A servo motor turns a robot's swivel through this pinion, which meshes with a 102-tooth spur gear (module 2, 20°) at 132 mm between centres, running at up to 3,454 rpm and 45 N m. All lengths count from the motor's mounting face: the shaft is 35 mm in diameter from its shoulder at 6 mm to its end at 55 mm, with an M8 thread in the end and a key 10 mm wide that stands 3 mm proud from 8 to 47 mm; the gear's teeth lie from 58 to 74 mm. Motor and pinion go in together through a 70 mm bore that ends at 77 mm, into a greased gear room; 400 a year.

The centre distance leaves 30 teeth, with a tip diameter of 64 mm, which passes the 70 mm bore with 3 mm all round.

At the peak the teeth carry 45/0.030 = 1,500 N, and they run at 11 m/s. That calls for hard, accurate flanks: 16MnCr5, turned, hobbed and case hardened, with 0.04 mm left on each flank for honing.

The teeth reach from 56 to 75 mm, so they cover the gear's full width with 1 to 2 mm over. The sleeve behind them is 52 mm in diameter, under the 55 mm root, so the hob runs out freely, and 5 mm of wall remains over the keyway.

One M8 screw draws the pinion on to the shaft's shoulder. The bore ends 3 mm beyond the shaft, so only the shoulder seats. The screw's head sits in a 20 mm recess within the teeth's length. The keyway stops 8 mm short of the bore's floor, at 50 mm. Against solid metal there, 3.3 mm deep, a slotting tool would have no run-out and its chips no room. So the keyway opens into a groove in the bore, 44 mm in diameter from 50 to 55 mm, which clears the keyway's corners and leaves 4 mm of wall in the sleeve.

The model, in FreeCAD:

```python
"""Swivel pinion."""

import math
import FreeCAD as App
import Part
from FreeCAD import Vector

LEAD_IN = 0.5  # Every outside edge is chamfered, but for screw holes
KEY_WIDTH, KEY_OVER = 10, 3  # DIN 6885: width, and height over the shaft
KEY_ROOM = 0.3
SHAFT, SHOULDER = 35, 6
MODULE, PINION, START, END = 2, 30, 56, 75  # START, END: the pinion's teeth, from the motor's face
BACKLASH = 0.08  # off each tooth


def polar(r, angle, z):
    return Vector(r * math.cos(angle), r * math.sin(angle), z)


def cut_teeth(part, module, teeth, z0, z1):
    """Cuts 20 degree involute gaps into the part; a tooth stands on +x."""
    pitch = module * teeth / 2
    base, root, tip = pitch * math.cos(math.radians(20)), pitch - 1.25 * module, pitch + module + 0.2

    def involute(r):
        a = math.acos(min(base / r, 1))
        return math.tan(a) - a

    def half(r):
        return (math.pi * module / 2 + BACKLASH) / (2 * pitch) + involute(r) - involute(pitch)

    radii = [base + (tip - base) * (k / 4) ** 1.5 for k in range(5)]
    flanks = [[polar(r, way * half(r), z0) for r in radii] for way in (1, -1)]
    floor = [flanks[0][0], polar(root, half(root), z0), polar(root, -half(root), z0), flanks[1][0]]

    curves = []
    for points in flanks:
        curve = Part.BSplineCurve()
        curve.interpolate(points)
        curves.append(curve.toShape())
    edges = Part.makePolygon(floor).Edges
    edges += [curves[1], Part.makeLine(flanks[1][-1], flanks[0][-1]), curves[0]]

    gap = Part.Face(Part.Wire(edges)).extrude(Vector(0, 0, z1 - z0))
    return part.cut([gap.rotated(Vector(), Vector(0, 0, 1), (k + 0.5) * 360 / teeth) for k in range(teeth)])


hub = 52 / 2
tip = MODULE * (PINION + 2) / 2
bore = SHAFT / 2
c = LEAD_IN

# The bore's 44 mm groove is the run-out of the tool that slots the keyway
groove, groove_start, groove_end = 44 / 2, 50, 55

section = [
    # outside, upwards
    (hub - c, SHOULDER), (hub, SHOULDER + c),
    (hub, START),
    (tip - c, START), (tip, START + c),
    (tip, END - c), (tip - c, END),
    # inside, downwards
    (10 + c, END), (10, END - c),
    (10, 66), (4.5, 66),
    (4.5, 58), (bore, 58),
    (bore, groove_end + c), (bore + c, groove_end),
    (groove, groove_end), (groove, groove_start),
    (bore + c, groove_start), (bore, groove_start - c),
    (bore, SHOULDER + c), (bore + c, SHOULDER),
]
points = [Vector(r, 0, z) for r, z in section]
blank = Part.Face(Part.makePolygon(points + points[:1])).revolve(Vector(), Vector(0, 0, 1), 360)
# The seam of the turned faces lies in a gap, so that no tooth is split
blank = blank.rotated(Vector(), Vector(0, 0, 1), 180 / PINION)

piece = cut_teeth(blank, MODULE, PINION, START, END)

# The keyway is drawn 1 mm into the groove, which is wider than its corners
keyway = Part.makeBox(bore + KEY_OVER + KEY_ROOM, KEY_WIDTH, groove_start + 1 - SHOULDER,
                      Vector(0, -KEY_WIDTH / 2, SHOULDER))

result = piece.cut(keyway)
Part.show(result)
```
